To keep a gripper's fingers midway between its side plates, a spacer sits on the pivot shaft at each side of each finger, four in a gripper and 6,000 a year. The plates' inner faces are 11 to either side of the middle, the finger's hub is 14.95 wide and 15 deep with a bush of 10 outside flush in its face, and the shaft is 7.97 across. The finger rocks through 16° against the spacer with grease and hardly any side force, and must never bind.

Nothing loads this ring but light rubbing, so the cheapest steel to turn will do: 11SMnPb30 from 12 mm bar, reamed and plated with black zinc.

The length sets the fit. Two rings of 3.35 and the 14.95 hub make 21.65, which leaves 0.35 of play in the 22 between the plates. That is enough for plating and tolerances without binding.

At 12 across, the ring covers the end of the 10 mm bush and reaches the steel of the hub round it, so it also stops the bush from creeping out. It stays inside the hub's 15. The 8.1 bore slips over the shaft, and all edges have the same 0.3 chamfer, so either face can go first.

CAD program (CadQuery, mm):

```python
"""Collar."""

import cadquery as cq

LEAD = 0.3  # chamfer on every edge
COLLAR_D, COLLAR_BORE, COLLAR_L = 12, 8.1, 3.35

result = (
    cq.Workplane("XY")
    .circle(COLLAR_D / 2)
    .circle(COLLAR_BORE / 2)
    .extrude(COLLAR_L)
    .edges("%CIRCLE")
    .chamfer(LEAD)
)
```
